- Hangs a stepper motor under the deck of a benchtop robot, where it drives a cross shaft by a short toothed belt.
- Datum: the deck's flat underside, straight above the motor's shaft and in the plane of the motor's mounting face.
- Motor: 42.3 mm square, body to the left, shaft level and pointing right, 31.25 mm below the datum. Pilot 22 mm, four M3 threads on a 31 mm square.
- Pulley: 16 mm across, from 7 to 23 mm right of the datum, with its belt at 18.5 mm.
- The cross shaft lies 59 mm behind the motor's, at the same height. The belt is endless, so the motor must shift at least 1.5 mm forward and back to tension it.
- Belt pull: 66 N toward the rear, from 0.42 N m at 6.37 mm radius.
- Room below: a tray of electrics 80 mm under the deck.
- Quantity: 200 a year.

A level shaft under a flat deck asks for an angle: one leg against the deck, one down the motor's face. I laser-cut it from 3.04 mm aluminium 5052 and bend it once, with an inside radius equal to the thickness, which this alloy takes without cracking.

The upright leg is 46 mm wide and 53 mm high, so it backs the whole motor face. It has a 22.4 mm hole for the pilot and four 3.4 mm holes.

The belt pulls 17 mm to the side of this leg and twists it with 66 × 17 = 1.1 N m. That gives 3 × 1,122 / (46 × 3.04²) = 8 MPa, which is little.

The deck leg reaches 28 mm to the right, over the pulley. Its two M4 screws sit 19 mm out, almost in the belt's plane at 18.5 mm, so the pull hardly turns the bracket on the deck. Their slots, 7.5 mm long, run front to back and let the motor move 1.75 mm either way.

The part in FreeCAD (millimetres):

```python
"""Motor bracket."""

import math

import FreeCAD as App
import Part
from FreeCAD import Vector

RIGHT = Vector(1, 0, 0)
CLEAR = {2.5: 2.9, 3: 3.4, 4: 4.5, 8: 9}
DECK_T = 12.7
DECK_Z = 135
SEAT = 0.5
UNDER = DECK_Z - DECK_T
SLIDERS = {12: (45.4, 27, 13, 3, 20, 20, 3.5), 9: (39.9, 20, 10, 2, 16, 15, 3)}  # length, width, height, gap, hole pitches, thread depth
NEMA = {17: (42.3, 31, 3), 14: (35, 26, 3), 11: (28, 23, 2.5)}  # flange, hole pitch, thread
PILOT_D = 22
PULLEY_R = 6.11
BELT_T = 0.64
BELT_R = PULLEY_R + BELT_T
SADDLE_T = 12
SADDLE_Z = UNDER + SEAT - SLIDERS[12][2] - SADDLE_T
SHAFT_Z = SADDLE_Z - BELT_R
BRACKET_T = 3.04
BRACKET_W = 46
BRACKET_LEG = 28


def slot(x, y, length, width, depth):
    """A slot along y, down from z = 0."""
    r = width / 2
    h = length / 2 - r
    a, b = Vector(x + r, y - h, 0), Vector(x + r, y + h, 0)
    c, d = Vector(x - r, y + h, 0), Vector(x - r, y - h, 0)
    outline = Part.Wire([
        Part.LineSegment(a, b).toShape(),
        Part.Arc(b, Vector(x, y + h + r, 0), c).toShape(),
        Part.LineSegment(c, d).toShape(),
        Part.Arc(d, Vector(x, y - h - r, 0), a).toShape(),
    ])
    return Part.Face(outline).extrude(Vector(0, 0, -depth))


t, low = BRACKET_T, SHAFT_Z - UNDER - 22


def point(x, z):
    return Vector(x, -BRACKET_W / 2, z)


# The bend: radius t inside and 2 * t outside, about one centre
k = math.sqrt(0.5)
inner = Part.Arc(point(t, -2 * t), point(2 * t - t * k, -2 * t + t * k), point(2 * t, -t))
outer = Part.Arc(point(2 * t, 0), point(2 * t - 2 * t * k, -2 * t + 2 * t * k), point(0, -2 * t))
foot = Part.makePolygon([point(0, -2 * t), point(0, low), point(t, low), point(t, -2 * t)])
leg = Part.makePolygon([point(2 * t, -t), point(BRACKET_LEG, -t), point(BRACKET_LEG, 0), point(2 * t, 0)])
profile = Part.Wire(foot.Edges + [inner.toShape()] + leg.Edges + [outer.toShape()])
bracket = Part.Face(profile).extrude(Vector(0, BRACKET_W, 0))

motor_z = SHAFT_Z - UNDER
pitch = NEMA[17][1]
cuts = [Part.makeCylinder((PILOT_D + 0.4) / 2, t, Vector(0, 0, motor_z), RIGHT)]
for y in (-pitch / 2, pitch / 2):
    for z in (motor_z - pitch / 2, motor_z + pitch / 2):
        cuts.append(Part.makeCylinder(CLEAR[3] / 2, t, Vector(0, y, z), RIGHT))
for y in (-14, 14):
    cuts.append(slot(19, y, 7.5, CLEAR[4], t))  # to tension the belt

result = bracket.cut(cuts)
Part.show(result)
```
